A robot lifts hospital carts on a flat deck, the surface that staff see and wipe. We need 150 decks a year.

From the deck's centre: two rails 40 mm wide run lengthwise under x ±228. Their M5 threads are at y 0 and ±275. A pad 38 × 270 × 4 mm is stuck on over each thread; its 14 mm hole lets a key in, and no screw head may stand above the deck. The cart's 3.73 kN comes through these pads.

Two M30 × 1.5 barrel sensors look up at the cart from x ±120, y 0, with their faces flush. Folding bellows of 542 × 880 mm hang below and must be covered. Stay within 600 × 920 mm, and no more than 8 mm thick, since the carts are low. Expect food, drink, disinfectant and hands along the edges.

Daily wiping with disinfectant would soon wear through paint, so the deck is brushed 304 stainless plate, passivated after cutting.

The pads lie wholly above the rails, and the load passes straight down. The plate therefore needs thickness mainly for its threads and screw heads. At 6 mm the sensors get four turns of their 1.5 mm pitch, and an M5 countersink, about 3 mm deep, leaves 3 mm beneath it.

The outline is 560 × 900 mm with 10 mm corners, which overhangs the bellows by 9 mm at the sides and 10 mm at the ends. It is laser-cut with its holes, then countersunk and tapped. The rim is chamfered 0.4 mm on both faces, because hands meet it.

The part in CadQuery (millimetres):

```python
"""Deck plate."""

import cadquery as cq

EDGE_BREAK = 0.4  # milled along the rim on both faces, where hands meet it
DECK = (560, 900)
DECK_R = 10
DECK_T = 6
PAD_X = 228
PAD_PITCH = 275
DECK_SCREWS = [(x, k * PAD_PITCH) for x in (-PAD_X, PAD_X) for k in (-1, 0, 1)]
DECK_SENSORS = [(-120, 0), (120, 0)]
CLEAR = {3: 3.4, 4: 4.5, 5: 5.5, 6: 6.6, 8: 9, 12: 13.5}
HEADS = {"ISO4762": {3: (5.5, 3), 4: (7, 4), 5: (8.5, 5), 6: (10, 6), 8: (13, 8), 12: (18, 12)},
         "ISO7380": {3: (5.7, 1.65), 4: (7.6, 2.2), 5: (9.5, 2.75), 6: (10.5, 3.3), 8: (14, 4.4)},
         "ISO10642": {5: (11.2, 3.1), 8: (17.92, 4.96)}}

chamfered = True

deck = cq.Workplane("XY").box(*DECK, DECK_T, centered=(True, True, False)).edges("|Z").fillet(DECK_R)
if chamfered:
    deck = deck.faces("<Z or >Z").edges().chamfer(EDGE_BREAK)

deck = (
    deck.faces(">Z").workplane(origin=(0, 0, DECK_T))
    .pushPoints(DECK_SENSORS)
    .hole(30)  # M30 x 1.5
    .faces(">Z").workplane(origin=(0, 0, DECK_T))
    .pushPoints(DECK_SCREWS)
    .cskHole(CLEAR[5], HEADS["ISO10642"][5][0], 90)
)

result = deck
```
